- Gives a light indoor robot car its grip on smooth floors, tables and a 1 in 20 ramp.
- Rim, measured from its middle plane: two bead seats 50.4 mm across, from 8.2 to 11.5 mm on each side. Lips 53 mm across and 1.5 mm thick stand outside them. The bed between the seats is 46.8 mm across.
- Rolling diameter: 65 mm, since the axle height depends on it.
- Width: no wider than the rim's 26 mm.
- Load: 4.2 N; drive torque up to 0.12 N m at a stall.
- It must go on by hand, without glue, and stay on when the car is pushed sideways.
- Dry, indoors; 10,000 a year.

A solid ring would be heavy and hard under only 4.2 N, so this tyre is a hollow ring with a 2 mm wall. It is moulded in thermoplastic rubber, which needs no curing and suits an ordinary moulding machine.

The beads are 49.3 mm inside and stretch 2 % onto their seats. They lie between the lips with 0.05 mm to spare at most on each side, so a sideways push can't walk them off. Fitting takes 7.5 % of stretch over the lip. Whether the beads slip round the rim at 0.12 N m is to be tested.

The hollow is formed by a core, and the tyre is stripped from it. The beads then open from 24.65 to 29.6 mm radius, or 20 %, which soft rubber allows.

The tread has 24 pitches of chevron and shoulder blocks, 0.9 mm deep, formed by six slides with four pitches each. The block walls then lie at most 22.5° off the pull and catch by 0.4 mm, which soft rubber allows. With only two slides, the blocks beside the split would lock by their full depth. The crown is slightly round, so the middle touches first. At 25.6 mm wide it stays inside the rim's faces.

CAD program (build123d, mm):

```python
"""Tyre."""

from build123d import *

SIDES = (-1, 1)  # left, right
AXLE_Z = 32.5
RIM_HALF = 13
LIP_R = 26.5
LIP_T = 1.5
SEAT_R = 25.2
TYRE_R, TYRE_HALF, TYRE_WALL, TYRE_CROWN = AXLE_Z, 12.8, 2, 0.8
BEAD_R = SEAT_R - 0.55  # the beads are stretched onto their seats
TREAD_BLOCKS, TREAD_DEPTH = 24, 0.9

carcass_r, shoulder, bead = TYRE_R - TREAD_DEPTH, TYRE_HALF - 2, RIM_HALF - LIP_T - 0.05
with BuildPart() as tread:  # one pitch: a chevron of two blocks between two shoulder blocks
    with BuildSketch(Plane.YZ.offset(carcass_r - 1.7)):
        for s in SIDES:
            Polygon(*[(y, s * z) for y, z in [(-1.2, 0.6), (4.4, 0.6), (1.2, 6.2), (-4.4, 6.2)][::s]], align=None)
            Polygon(*[(y, s * z) for y, z in [(-4.2, 7.4), (1.6, 7.4), (1.6, RIM_HALF), (-4.2, RIM_HALF)][::s]], align=None)
    extrude(amount=4, dir=(1, 0, 0))
    with BuildSketch(Plane.XZ):
        tops = [(TYRE_R, 0.3), (TYRE_R - 0.2, 6.8), (TYRE_R - TYRE_CROWN, shoulder + 0.4), (TYRE_R - 1.5, TYRE_HALF - 0.8), (SEAT_R, TYRE_HALF - 0.8)]
        Polygon(*tops, *[(r, -z) for r, z in reversed(tops)], align=None)
    revolve(axis=Axis.Z, mode=Mode.INTERSECT)
with BuildPart() as tyre:
    with BuildSketch(Plane.XZ):  # the carcass is a hollow ring with a bead on each seat of the rim
        crown, flank = carcass_r - TYRE_WALL, TYRE_HALF - TYRE_WALL
        with BuildLine():
            ThreePointArc((carcass_r - TYRE_CROWN, -shoulder), (carcass_r, 0), (carcass_r - TYRE_CROWN, shoulder))
            ThreePointArc((crown - TYRE_CROWN, 1 - flank), (crown, 0), (crown - TYRE_CROWN, flank - 1))
            for s in SIDES:
                RadiusArc((carcass_r - TYRE_CROWN, s * shoulder), (TYRE_R - 3.6, s * TYRE_HALF), -s * 2.2)
                flanks = [(TYRE_R - 3.6, TYRE_HALF), (LIP_R + 0.6, TYRE_HALF), (LIP_R + 0.1, TYRE_HALF - 0.4), (LIP_R + 0.1, bead), (BEAD_R, bead), (BEAD_R, flank - 1.3), (LIP_R, flank - 1.3), (LIP_R + 1.3, flank - 0.2), (crown - TYRE_CROWN, flank - 1)]
                Polyline(*[(r, s * z) for r, z in flanks])
        make_face()
    revolve(axis=Axis.Z)
    with PolarLocations(0, TREAD_BLOCKS):
        add(tread.part)

result = tyre.part
```
